- Shelf in the tail of a UAV's body. It carries the ignition unit and braces the foot of the engine bulkhead.
- x is from the nose, z from the body's joint line. The shelf's top is at z = -26 mm.
- Front frame: rear face at x = 1170, 4 mm thick. Bulkhead: front face at x = 1402, 8 mm thick. Both have slots 24.2 mm wide at 42 mm either side of the centre, with floors at z = -30. They are 4.2 mm high in the frame and 6.2 mm in the bulkhead.
- The body's inner wall closes from about 117 mm to 88 mm of half width between them.
- The unit, 70 x 46 x 26 mm and 180 g, sits at x = 1206 and must come off without tools. It pulls 8 N at 4.4 g.
- A vent hose and an aerial lead pass down to the belly, the hose at x = 1325.
- Engine vibration and petrol vapour; 60 a year.

With only 8 N from the unit, the bracing sets the form: a flat plate that fills the space between frame, bulkhead and walls, and is bonded all round. Laser-cut birch plywood of 4 mm does this, varnished against petrol.

Two tabs at each end pass right through their neighbours, 4 mm in front and 8 mm behind, and rest on the slots' floors. Epoxy fills the room above them, about 2 mm in the bulkhead, so that no gap is left to the engine.

Behind the unit a window of 136 x 130 mm, with 20 mm corners, lets the hose and the aerial lead down. It leaves a rim of about 20 mm at the rear and more at the sides.

A hook-and-loop strap holds the unit. Its two slots, 22 x 4 mm, lie along the edges of the unit's 46 mm width, so the strap pulls straight down.

CAD program (CadQuery, mm):

```python
"""Ignition shelf. x is from the nose; z = 0 is the shelf's underside, which lies at z = -30 in the body."""

import math
import cadquery as cq

GLUE = 0.15
SIDES = (-1, 1)
POD_END = 1410
POD_WALL = 1.6
POD_DRAFT = 3
POD_ROWS = [  # x, half width, height, depth, fullness above, fullness below
    (0, 0, 0, 0, 0.1, 0.1),
    (25, 43, 48, 37, 0.1, 0.2),
    (100, 88, 113, 74, 0.1, 0.4),
    (220, 121, 173, 98, 0.15, 0.6),
    (380, 138, 195, 111, 0.25, 0.8),
    (600, 140, 180, 118, 0.45, 0.9),
    (800, 137, 164, 119, 0.65, 0.9),
    (1000, 131, 156, 111, 0.8, 0.9),
    (1200, 120, 152, 87, 0.85, 0.9),
    (1410, 102, 150, 46, 0.85, 0.9),
]
PLY = 4
FIREWALL_PLY = 8
REAR_FRAME_X = 1166
FIREWALL_X = POD_END - FIREWALL_PLY
SHELF_Z = -26
TAB, TAB_Y = 24, 52
STRAP = (20, 1)
UNITS = {  # x, y, level, size
    "Ignition unit": (1206, 0, SHELF_Z, (70, 46, 26)),
}


def sin(degrees):
    return math.sin(math.radians(degrees))


def spline_at(xs, ys, x):
    """The natural cubic spline through xs and ys, at x."""
    n = len(xs) - 1
    h = [b - a for a, b in zip(xs, xs[1:])]
    up, rest, bend = [0] * n, [0] * n, [0] * (n + 1)
    for i in range(1, n):
        pivot = 2 * (h[i - 1] + h[i]) - h[i - 1] * up[i - 1]
        up[i] = h[i] / pivot
        rest[i] = (6 * ((ys[i + 1] - ys[i]) / h[i] - (ys[i] - ys[i - 1]) / h[i - 1]) - h[i - 1] * rest[i - 1]) / pivot
    for i in range(n - 1, 0, -1):
        bend[i] = rest[i] - up[i] * bend[i + 1]
    i = min(max(sum(v <= x for v in xs) - 1, 0), n - 1)
    a, b = (xs[i + 1] - x) / h[i], (x - xs[i]) / h[i]
    return a * ys[i] + b * ys[i + 1] + ((a**3 - a) * bend[i] + (b**3 - b) * bend[i + 1]) * h[i] ** 2 / 6


def row_at(rows, x, inset=0, sizes=3, warp=float):
    """A table's row at x; its first sizes are taken inset further in, square to the surface."""
    xs = [warp(r[0]) for r in rows]
    columns = [[r[k] for r in rows] for k in range(1, len(rows[0]))]
    row = [spline_at(xs, c, warp(x)) for c in columns]
    slopes = [(spline_at(xs, c, warp(x + 0.01)) - v) / 0.01 for c, v in zip(columns[:sizes], row)]
    return [v - inset * math.hypot(1, s) for v, s in zip(row, slopes)] + row[sizes:]


def steps(first, last, count):
    return [first + (last - first) * k / (count - 1) for k in range(count)]


def on_curve(poles, t):
    n = len(poles) - 1
    return [sum(math.comb(n, k) * t**k * (1 - t) ** (n - k) * p[i] for k, p in enumerate(poles)) for i in range(len(poles[0]))]


def crossing(poles, axis, value, first=0.0, last=1.0):
    """The point of a Bezier curve at which one coordinate has that value."""
    rising = on_curve(poles, last)[axis] > on_curve(poles, first)[axis]
    for _ in range(36):
        t = (first + last) / 2
        first, last = (t, last) if (on_curve(poles, t)[axis] < value) == rising else (first, t)
    return on_curve(poles, t)


def arch(half, high, fullness, shoulder, rise=0.9):
    """Poles (y, z) of half a cross-section. Fullness 0.1 is an ellipse, 1 nearly a box."""
    side = [(half, 0), (shoulder, rise * high), (fullness * shoulder, (1.6 - rise / 2) * high)]
    return [(-y, z) for y, z in side] + side[::-1]


def pod_arch(x, up, inset=0):
    half, high, deep, above, below = row_at(POD_ROWS, x, inset, warp=math.sqrt)
    rise = high if up > 0 else deep
    return arch(half, up * rise, above if up > 0 else below, half - 0.9 * rise * sin(POD_DRAFT))


def pod_half_width(x, z, inset):
    return crossing(pod_arch(x, 1 if z > 0 else -1, inset), 1, z, 0.5, 1)[0]


def tray_outline(first, last, z, thick=PLY):
    """The largest plan that a tray with its upper face at z can have."""
    edge = [(x, min(pod_half_width(x, level, POD_WALL + GLUE) for level in (z, z - thick))) for x in steps(first, last, 9)]
    return (
        cq.Workplane("XY")
        .spline([(x, -y) for x, y in edge])
        .lineTo(*edge[-1])
        .spline(edge[-2::-1], includeCurrent=True)
        .close()
    )


def strap_slots(x, half):
    """On both sides of what is that wide."""
    return (
        cq.Workplane("XY")
        .pushPoints([(x, side * (half + 0.5)) for side in SIDES])
        .rect(STRAP[0] + 2, 4)
        .extrude(PLY)
        .edges("|Z")
        .fillet(1)
    )


x, _, _, size = UNITS["Ignition unit"]
outline = tray_outline(REAR_FRAME_X + PLY, FIREWALL_X, SHELF_Z)
tabs = (
    cq.Workplane("XY")
    .pushPoints([((REAR_FRAME_X + POD_END) / 2, side * (TAB_Y - 10)) for side in SIDES])
    .rect(POD_END - REAR_FRAME_X, TAB)
    .extrude(PLY)
)
window = cq.Workplane("XY").center(1315, 0).rect(136, 130).extrude(PLY).edges("|Z").fillet(20)

result = outline.extrude(PLY).union(tabs).cut(window).cut(strap_slots(x, size[1] / 2))
```
